- The turning core of a three-way vacuum valve. At 0° it joins the cup (up) to a side vent, at 45° it shuts all, at 90° it joins cup and header (down). The side opposite the vent is blank.
- Datum: where the ports meet, 3 mm each; x runs along the plug, with the user at -x.
- Sleeve: PTFE, slid on from +x. Its bore is a 1:6 cone, 9.5 mm across at x = 0, from x = -13.5 to 3.6.
- Stop pin: 3 x 12 mm spring pin at x = -11.5, pointing up at 0°, its top 8.8 mm from the axis.
- Handle: a 7 mm bar across the axis, level at 0°, its knurled middle 7.08 mm; it must clear the body's face at x = -13.
- Spring washer: at x = 4.9 to 6.1, must turn with the plug yet slide on it. A spring pushes from there to x = 12.5 with up to 25 N.
- Twist: up to 2 N m from handle to pin.
- Wetted by acidified filtrate; steamed at 121 °C.
- Quantity: 3,000 a year.

Cone and tail must run true to each other, so both are turned in one chucking from 316 bar. Electropolishing then takes the burrs off the wetted bore's mouths.

A 3 mm through bore with one branch makes a T. Level, it joins cup and vent; upright, cup and header, with the branch facing the blank side.

The 13 mm head takes the handle in a cross hole at x = -19, countersunk as a lead-in. The stop pin sits close behind in a blind hole, so a 2 N m twist passes through only 7.5 mm of plug and never reaches the tail.

The tail is 8 mm across, thin enough for the sleeve to pass over. Two flats, 5.2 mm apart, drive the washer. They are cut deep to be wide: their edges bear about 3 mm from the axis, which keeps the force, and so the sliding friction, low.

A 5 mm groove takes a standard E-clip to hold the spring, with 1.2 mm of land behind it. Removing that clip frees the plug for a new sleeve.

CAD program (FreeCAD, mm):

```python
"""Valve plug."""

import math
import FreeCAD as App
import Part
from FreeCAD import Vector

EDGE = 0.5  # usual chamfer
DRILL_POINT = 118
DRILL_SLOPE = 1 / math.tan(math.radians(DRILL_POINT / 2))
BODY_W = 17
PORT_D = 3
CONE_D = 12.5
CONE_TAPER = 1 / 6
RECESS_X = 4.5
HEAD_D, HEAD_X, HEAD_EDGE, HEAD_END = 13, -25, 1, -14
SLEEVE_WALL = 1.5
CONE_END = 3.6  # leaves the plug over 1 to sink as the sleeve wears
TAIL_D, TAIL_AF, TAIL_LAND = 8, 5.2, 1.2  # wide flats, on which the washer slides under torque
PIN_D, PIN_L, PIN_X, PIN_TOP = 3, 12, -11.5, 8.8  # ISO 8752 spring pin, driven home; it also keys the sleeve
BAR_D = 7
BAR_X = -19
BAR_SINK = 0.4
WASHER_T = 1.2
PIP_H = 0.4
SPRING_L = 6.4
CLIP_T = 0.7
GROOVE_D = 5
GROOVE_W = 0.75
SPRING_X = RECESS_X + PIP_H + WASHER_T
CLIP_X = SPRING_X + SPRING_L
GROOVE_END = CLIP_X + CLIP_T
TAIL_X = GROOVE_END + TAIL_LAND
X, Y, Z = Vector(1, 0, 0), Vector(0, 1, 0), Vector(0, 0, 1)


def seat_r(x):
    """Radius of the valve's seat along its axis."""
    return (CONE_D - CONE_TAPER * x) / 2


def make_t_bore():
    """In the vent position: through bore level, branch up."""
    through = Part.makeCylinder(PORT_D / 2, BODY_W, Vector(0, -BODY_W / 2, 0), Y)
    branch = Part.makeCylinder(PORT_D / 2, BODY_W)
    return through.fuse(branch).removeSplitter()


bore, groove = make_t_bore(), GROOVE_END - GROOVE_W
section = [
    (HEAD_X, 0), (TAIL_X, 0),
    (TAIL_X, TAIL_D / 2 - EDGE), (TAIL_X - EDGE, TAIL_D / 2),
    (GROOVE_END, TAIL_D / 2), (GROOVE_END, GROOVE_D / 2),
    (groove, GROOVE_D / 2), (groove, TAIL_D / 2), (CONE_END, TAIL_D / 2),
    *[(x, seat_r(x) - SLEEVE_WALL) for x in (CONE_END, HEAD_END)],
    (HEAD_END, HEAD_D / 2),
    (HEAD_X + HEAD_EDGE, HEAD_D / 2), (HEAD_X, HEAD_D / 2 - HEAD_EDGE),
    (HEAD_X, 0),
]
profile = Part.Face(Part.makePolygon([Vector(x, y, 0) for x, y in section]))
plug = profile.revolve(Vector(0, 0, 0), X, 360)
plug = plug.cut(bore)

# hole for the handle bar, with a lead-in
over = 1  # the tools start this far outside the head
bar_start = Vector(BAR_X, -HEAD_D / 2 - over, 0)
sink_r = BAR_D / 2 + BAR_SINK + over
plug = plug.cut(Part.makeCylinder(BAR_D / 2, HEAD_D + 2 * over, bar_start, Y))
plug = plug.cut(Part.makeCone(sink_r, 0, sink_r, bar_start, Y))

# blind hole for the stop pin
pin_base = Vector(PIN_X, 0, PIN_TOP - PIN_L)
plug = plug.cut(Part.makeCylinder(PIN_D / 2, PIN_L, pin_base))
plug = plug.cut(Part.makeCone(PIN_D / 2, 0, PIN_D / 2 * DRILL_SLOPE, pin_base, -Z))

# flats that key the washer
for y in (-TAIL_AF / 2 - TAIL_D, TAIL_AF / 2):
    plug = plug.cut(Part.makeBox(TAIL_X, TAIL_D, TAIL_D, Vector(CONE_END, y, -TAIL_D / 2)))

result = plug.removeSplitter()
Part.show(result)
```
